A glass door of about 6.5 kg hangs on two hinges, 448 mm apart, with its centre of mass 316 mm from their pins. The fork is each hinge's fixed half, on the cabinet's face.

From the face and the middle of the hinge:

- The pin is 4 mm in diameter, upright, 10.5 mm in front of the face.
- The moving leaf turns on it through 90°. It is 53 mm high, centred, reaches 5 mm from the pin toward the face as it turns, and lies on a 0.5 mm washer below.
- The glass is 5 mm thick, its middle in line with the pin and its edge 5 mm beside it. It turns with the leaf and runs on above and below it, past the fork.
- On the glass's side, the chamber's gasket covers the face up to 5.5 mm from the pin.
- Two M4 threads are in the face, 9 mm beside the pin on the side away from the glass, 15 mm above and below the middle. They must be reachable with the door hung, which is then set by shifting the forks.
- Load: either fork may carry the whole weight, 65 N, besides a horizontal 46 N.
- Damp air, ethanol, and heat from a 180 °C chamber.
- 3,000 a year.

The leaf has to be held above and below, so a U of sheet is the simplest fork: one blank and two bends. I cut it from 2 mm stainless 304, which needs no coating that the washer could wear through.

Between the arms are 54.5 mm. Leaf and washer take 53.5 mm, which leaves 1 mm of play. The arms are 9 mm wide, reach 15 mm from the face and have rounded ends. Rounded so, they leave 0.4 mm to the glass's edge as it turns; square corners would strike it. Their 4.1 mm holes carry the pin at both ends.

The lower arm is bent by the door's weight. If one fork carries everything, 65 N act 8.5 mm in front of the base: 553 N·mm on 9 × 2² / 6 = 6 mm³, or 92 MPa. Stainless yields at about 210 MPa.

The base widens to one side, so that both screws stand beside the leaf and a driver reaches them with the door in place. Their holes are 5 mm for M4, so the fork can be shifted by 0.5 mm every way.

CAD program (CadQuery, mm):

```python
"""Hinge fork, lying on its back: z = 0 is the cabinet's face, and y points up.
Its screws stand beside the leaf, in wide holes by which the door is set."""

import cadquery as cq

PIN_Y = -10.5  # in the cabinet, where y runs to the rear; here the pin is at z = 10.5
PIN_BORE = 4.1
LEAF_H = 53
BARREL = 4.5
FORK_ENDS = (-LEAF_H / 2 - 2.5, LEAF_H / 2 + 3)
FORK_SCREW = 9
FORK_SCREWS = [(FORK_SCREW, b) for b in (-15, 15)]
SHEET = 2


def trough(low, high, bottom, top, r):
    """A block across the fork, its two lower edges rounded."""
    return (
        cq.Workplane("XY", origin=(0, low, bottom))
        .box(2 * BARREL, high - low, top - bottom, centered=(True, False, False))
        .edges("|X and <Z")
        .fillet(r)
    )


(low, high), tall = FORK_ENDS, BARREL - PIN_Y

# A bracket of bent sheet, with rounded ears
fork = (
    trough(low, high, 0, tall, 2 * SHEET)
    .cut(trough(low + SHEET, high - SHEET, SHEET, tall, SHEET))
    .edges("|Y and >Z")
    .fillet(BARREL - 0.3)
)

# The tab for the screws
tab = (
    cq.Workplane("XY")
    .box(FORK_SCREW + 5.5, 42, SHEET, centered=(False, True, False))
    .edges("|Z and >X")
    .fillet(3)
)

pin = cq.Workplane("XZ", origin=(0, 0, -PIN_Y)).circle(PIN_BORE / 2).extrude(LEAF_H, both=True)
screws = cq.Workplane("XY").pushPoints(FORK_SCREWS).circle(5 / 2).extrude(tall, both=True)

result = fork.union(tab).cut(pin).cut(screws)
```
